- Keeps dust and splashes (IP54) out of a robot forearm, between a flat metal rim and a screwed plastic cover.
- Datum: the wrist centre, x forward, z across.
- The cover's edge is R43 about the datum, with sides that widen to z = ±49.9 at a straight end, x = -231.5.
- The cover has a recess 1.3 mm deep. A lip 1.3 mm wide bounds it outside, and a pad of R3.45 round each screw runs out to that lip. The recess is cut into the edge of the cover's wall, so its floor ends 2.9 mm from the cover's edge, and 6 mm from the axis of each screw.
- Screws: (38, 0), (1, ±38), (-79, ±40.4), (-161, ±42.8), (-217, ±44.5). They are M3 in sleeves of 4 mm bore, so the cover has 0.5 mm of play each way.
- The metal rim is 4.5 mm wide along the sides, with a boss 10.5 mm across at each screw. On one side of the forearm, the seat of a reducer trims the front three bosses to 5 mm from the screw's axis.
- The cover is taken off for service and refitted. 10 to 40 °C.
- 2,000 a year.

The recess is 1.3 mm deep when the cover is home. A 2 mm sheet is then squeezed by 35%, enough to follow a moulded face without bowing it. Closed-cell EPDM foam doesn't soak up water, and an adhesive back holds it in place when the cover comes off. A flat ring like this is cut from sheet with a steel-rule die.

The ring passes inside every screw, so water that creeps down a screw hole is still outside the seal. Along the sides it is 3.1 mm wide, but the cover's wall presses only the outer 1.5 of that. Round the screws it narrows to 2.5 mm, of which 1.7 bears on the boss, and only 1.4 on the three trimmed ones. Where the cover's play lets it sit 0.5 mm inward at a screw, 1.2 and 0.9 are left; this is the narrowest part of the seal, so the IP54 test is done with the cover pushed that way. It stands 0.1 mm clear of the lip and the pads, so that no foam is caught under the faces that must seat. For that it is stuck into the cover's recess, not onto the rim, where the cover's play could bring the lip down on it. Inner corners have R0.6 against tearing.

The model, in OpenSCAD:

```openscad
// Forearm gasket, drawn flat: y here is the brief's z, and the thickness runs along z from 0.

$fn = 360;
eps = 0.01;

THIN_WALL = 4.5;
GASKET = 2;
// what a cover seats on: outside the bed, and round each screw
LIP = 1.3;
COLLAR = 0.7;
LIMITER_D = 5.5;  // of an M3 screw

FOREARM_X = -232;
PRONG_R = 43;

function polar(radius, angle, centre = [0, 0]) =
    centre + radius * [cos(angle), sin(angle)];

// Circles [x, y, r] at the corners of the forearm's outline
function forearm_side(rear, r) =
    let (half = PRONG_R - rear * 0.03)
    [[0, 0, PRONG_R], [rear + r, half - r * 1.03, r], [rear + r, r * 1.03 - half, r]];

FOREARM_OPENING = forearm_side(FOREARM_X + 2, 8);
FOREARM_EDGE = forearm_side(FOREARM_X + 0.5, 3);

// Each screw: x, y and the direction of the nearest edge
FOREARM_SCREWS = concat(
    [[PRONG_R - 5, 0, 0]],
    [for (s = [1, -1], x = [1, -79, -161, -217]) [x, s * (PRONG_R - 5 - 0.03 * x), s * 90]]
);

module outline(circles, inset = 0) {
    hull()
        for (c = circles)
            translate([c[0], c[1]])
                circle(r = c[2] - inset);
}

// Outlines of the pads round the screws. They run out to the lip, so the gasket passes inside every hole.
module collars(more = 0) {
    r = LIMITER_D / 2 + COLLAR + more;
    for (screw = FOREARM_SCREWS) {
        a = [screw[0], screw[1]];
        b = polar(16, screw[2], a);
        outline([[a[0], a[1], r], [b[0], b[1], r]]);
    }
}

module opening() {
    // round the sharp corners beside the screws
    offset(r = 0.6)
        offset(delta = -0.6)
            difference() {
                outline(FOREARM_OPENING, THIN_WALL);
                for (screw = FOREARM_SCREWS)
                    translate([screw[0], screw[1]])
                        circle(r = LIMITER_D / 2 + COLLAR + 2.6);
            }
}

linear_extrude(height = GASKET)
    difference() {
        outline(FOREARM_EDGE, LIP + 0.1);
        collars(0.1);
        opening();
    }
```
